This piece joins a robot hand to its arm. Datum: centre of the end that enters the arm, z towards the hand.

- Arm: 40 H7 socket, 17 deep. Four radial M3 screws on the x and y axes at z = 9 need conical seats with 8 mm mouths.
- M8 × 0.5 panel connector at (0, 3.5), facing the arm. It reaches 11 mm below its seat; a box spanner must pass round its hexagon, 11.4 over corners.
- Palm frame, standing at z = 20: M2.5 threads at (±11.7, 11.7) and (±23, 8.2), 2 mm dowels at (±15.5, 7.4).
- Thumb bracket, also at z = 20: M2.5 threads at (-8, -6.5) and (-2.8, -10), dowels at (-16, 0) and (-3, -3.5).
- Shells begin at z = 20.1, with a 68 × 41 oval outline.

Loads are a 100 N pull and 3.9 N m of bending. Keep it light. Indoor use, 300 a year.

The plate must centre the hand in the arm, carry two assemblies and leave room for a connector. I mill it from 7075-T6 and anodise it: one piece keeps stub and dowels true to each other, and 300 a year pays for no die.

The stub is 39.97 ± 0.02 mm, which leaves 0.01 to 0.075 mm in the H7 socket. Above it a 3 mm flange follows the shells' oval, so the outside runs on flush.

A 26 mm bore, 11 deep, lets the spanner in and puts the connector's seat at z = 11. The thumb bracket's bolt heads fit in the same bore. Twelve blind 5 mm holes lighten the 7 mm stub wall, and two of them also take the frame's inner bolts. They lie clear of the radial screw seats. The outer frame screws are countersunk into the flange from below.

A pocket in the top, 6 mm deep, takes out more mass and leaves 3 mm over the bore.

The part in CadQuery (millimetres):

```python
"""Wrist plate."""

import math
import cadquery as cq

SIDES = (-1, 1)
PIN = 2
M16, M2, M25, M3 = 1.6, 2, 2.5, 3
CLEAR = {M16: 1.8, M2: 2.2, M25: 2.7}
SUNK_HEAD = {M16: 3, M2: 4.5, M25: 5.6}  # ISO 7046 and ISO 10642
LEAD_IN = 0.3
POCKET_R = 3.1
STUB_D, STUB_L, PLATE_TOP = 40, 17, 20
STUB_PLAY = 0.03
STUB_HOLE_Z, STUB_MOUTH, STUB_MOUTH_DEPTH = 9, 8, 1.2
STUB_BORE, STUB_BORE_DEPTH = 26, 11  # a box spanner passes round the socket, and the cable's coupling nut stands out
STUB_RELIEF_STEP = 21  # degrees between the blind holes that lighten the stub's wall; two of them take the frame's bolts
PLATE_POCKET, PLATE_POCKET_FLOOR = [(3, -17), (13.5, -11), (18, 3), (7.5, 3), (3, -5)], 14  # lightens the plate beside the swivel bracket
SOCKET_AT, SOCKET_THREAD = (0, 3.5), (8, 0.5)  # M8 socket, IEC 61076-2-104
PALM_BACK = 20.5
COLLAR = (-34, 34, -PALM_BACK, PALM_BACK, 14.5, 14.5, 5.5, 5.5)
FOOT_BOLT, FOOT_SCREW, FOOT_DOWEL, BOLT_BORE = (11.7, 11.7), (23, 8.2), (15.5, 7.4), 5
SWIVEL_BOLTS, SWIVEL_DOWELS = [(-8, -6.5), (-2.8, -10)], [(-16, 0), (-3, -3.5)]


def polar(radius, angle):
    return radius * math.cos(math.radians(angle)), radius * math.sin(math.radians(angle))


def palm_section(z, left, right, front, back, front_r, back_r, front_crown, back_crown):
    """Two flat sides, a crowned front and back, and four corner arcs."""
    middle, half = (left + right) / 2, (right - left) / 2
    section = cq.Workplane("XY", origin=(0, 0, z))
    for way, apex, r, crown in ((-1, front, front_r, front_crown), (1, back, back_r, back_crown)):
        y, turn = apex - way * (crown + r), 2 * math.atan2(crown, half - r)
        at = lambda side, angle: (middle + side * way * (half - r + r * math.sin(angle)), y + way * r * math.cos(angle))
        start = at(1, math.pi / 2)
        section = section.moveTo(*start) if way < 0 else section.lineTo(*start)
        section = (
            section.threePointArc(at(1, turn / 2 + math.pi / 4), at(1, turn))
            .threePointArc((middle, apex), at(-1, turn))
            .threePointArc(at(-1, turn / 2 + math.pi / 4), at(-1, math.pi / 2))
        )
    return section.close()


def both_sides(point):
    return [(side * point[0], point[1]) for side in SIDES]


r, fit_r, mouth_r = STUB_D / 2, (STUB_D - STUB_PLAY) / 2, STUB_MOUTH / 2

collar = palm_section(STUB_L, *COLLAR).extrude(PLATE_TOP - STUB_L).faces(">Z").edges().chamfer(LEAD_IN)
stub = cq.Workplane("XY").circle(fit_r).extrude(STUB_L).faces("<Z").edges().chamfer(0.5)
plate = collar.union(stub)

plate = plate.copyWorkplane(cq.Workplane("XY")).circle(STUB_BORE / 2).cutBlind(STUB_BORE_DEPTH)

pocket = cq.Sketch().polygon(PLATE_POCKET + PLATE_POCKET[:1]).vertices().fillet(POCKET_R)
plate = plate.cut(
    cq.Workplane("XY", origin=(0, 0, PLATE_POCKET_FLOOR)).placeSketch(pocket).extrude(PLATE_TOP - PLATE_POCKET_FLOOR)
)

cone_end = STUB_MOUTH_DEPTH + (mouth_r - M3 / 2) / math.tan(math.radians(59))
stub_hole = (
    cq.Workplane("XZ", origin=(0, 0, STUB_HOLE_Z))
    .polyline([(r, 0), (r, mouth_r), (r - STUB_MOUTH_DEPTH, mouth_r), (r - cone_end, M3 / 2), (r - 8, M3 / 2), (r - 8, 0)])
    .close()
    .revolve(360, (0, 0, 0), (1, 0, 0))
)
for quarter in range(4):
    plate = plate.cut(stub_hole.rotate((0, 0, 0), (0, 0, 1), 90 * quarter))

reliefs = [polar(math.hypot(*FOOT_BOLT), 45 + 90 * quarter + STUB_RELIEF_STEP * k) for quarter in range(4) for k in (-1, 0, 1)]
plate = plate.copyWorkplane(cq.Workplane("XY")).pushPoints(reliefs).circle(BOLT_BORE / 2).cutBlind(STUB_BORE_DEPTH)

# countersunk from the collar's underside
plate = (
    plate.copyWorkplane(cq.Workplane("back", origin=(0, 0, STUB_L)))
    .pushPoints(both_sides(FOOT_SCREW))
    .cskHole(CLEAR[M25], SUNK_HEAD[M25], 90)
)

# a blind fit for each dowel, with its pilot hole a little deeper
dowels = both_sides(FOOT_DOWEL) + SWIVEL_DOWELS
plate = (
    plate.copyWorkplane(cq.Workplane("XY", origin=(0, 0, PLATE_TOP)))
    .pushPoints([SOCKET_AT])
    .hole(SOCKET_THREAD[0])
    .pushPoints(both_sides(FOOT_BOLT) + SWIVEL_BOLTS)
    .hole(CLEAR[M25])
    .pushPoints(dowels)
    .hole(PIN, 3.5)
    .pushPoints(dowels)
    .hole(PIN - 0.2, 3.5 + 0.7)
)

result = plate
```
